Needed: 20,000 a year of a removable pin that holds the end link of an anchor chain in a fork with a 10 mm gap, under 6.13 kN in salt water. The link may have 6 mm wire and be only 7.2 mm wide inside, or have 8 mm wire. Measured from the middle of the gap, the near ear has an 8 mm reamed hole from 5 to 10 mm, then a 12 mm recess out to the ear's surface at 13.8 mm; the far ear is tapped M7 x 1 from 5 to 13.8 mm. The owner works it with a hex key, and the head may stand no more than 1.5 mm out of the ear, since it passes over a bow roller.

The small link caps the pin at 7 mm, so strength has to come from the material. With the link centred and supports 1 mm inside the ears, 6130 x 12 / 4 / 33.7 mm³ = 546 MPa. Cold-drawn 316 of class A4-80 yields at 600, which is a thin margin, to be proved by test.

A 7.94 mm neck fills the reamed hole, so the near ear takes its half of the load. It tapers to 7 mm within 0.8 mm of the gap. The M7 x 1 thread is 10 mm long and ends 0.3 mm inside the far ear's surface. Only 1.5 mm of it shows in the gap, which keeps the thread root away from the middle, where bending is highest.

The head, 11 x 4.5 mm, seats in the recess and stands 0.7 mm proud. Its height leaves 1.5 mm under a 5 mm hex socket 3 mm deep. With no shoulder at the far ear, tightening pulls the ears together, so it is limited to 2.5 N m, with thread locker. The pin is cold headed and the thread rolled.

The part in CadQuery (millimetres):

```python
"""Chain pin. z = 0 is the seat of the head, 10 mm from the middle of the gap (CHAIN_SEAT_Y), and the tip points to -z."""

import math

import cadquery as cq

CHAIN_GAP = 10  # takes the wire of an 8 mm link to DIN 766
CHAIN_HOLE_D = 8  # reamed, so that the near ear takes its half of the load
CHAIN_SEAT_Y = -10
PIN_KEY, PIN_SOCKET_DEPTH = 5, 3  # the head takes a 5 mm hex key, ISO 2936
END_CHAMFER = 0.4
SOCKET_MOUTH = 1.3  # lead-in of a socket, in key sizes
CHAIN_PIN_D = 7
CHAIN_PIN_L = 23.5  # ends just inside the far ear
CHAIN_NECK_D, CHAIN_NECK_L, CHAIN_CONE_L = CHAIN_HOLE_D - 0.06, -CHAIN_SEAT_Y - CHAIN_GAP / 2, 0.8
CHAIN_HEAD_D, CHAIN_HEAD_H, CHAIN_HEAD_R = 11, 4.5, 0.5


def hex_socket(key, depth):
    """The room of a hex socket with its lead-in, below z = 0."""
    mouth = SOCKET_MOUTH * key
    cone_h = mouth / 2 - 0.4 * key
    lead_in = (
        cq.Workplane("XZ")
        .polyline([(0, 0), (mouth / 2, 0), (0.4 * key, -cone_h), (0, -cone_h)])
        .close()
        .revolve(360, (0, 0), (0, 1))
    )
    return cq.Workplane("XY").polygon(6, key / math.cos(math.pi / 6)).extrude(-depth).union(lead_in)


pin = (
    cq.Workplane("XZ")
    .moveTo(0, -CHAIN_PIN_L)
    .lineTo(CHAIN_PIN_D / 2 - END_CHAMFER, -CHAIN_PIN_L)
    .lineTo(CHAIN_PIN_D / 2, -CHAIN_PIN_L + END_CHAMFER)
    .lineTo(CHAIN_PIN_D / 2, -CHAIN_NECK_L - CHAIN_CONE_L)
    .lineTo(CHAIN_NECK_D / 2, -CHAIN_NECK_L)
    .lineTo(CHAIN_NECK_D / 2, 0)
    .lineTo(CHAIN_HEAD_D / 2, 0)
    .lineTo(CHAIN_HEAD_D / 2, CHAIN_HEAD_H)
    .lineTo(0, CHAIN_HEAD_H)
    .close()
    .revolve(360, (0, 0), (0, 1))
    .faces(">Z")
    .edges()
    .fillet(CHAIN_HEAD_R)
    .cut(hex_socket(PIN_KEY, PIN_SOCKET_DEPTH).translate((0, 0, CHAIN_HEAD_H)))
)

result = pin
```
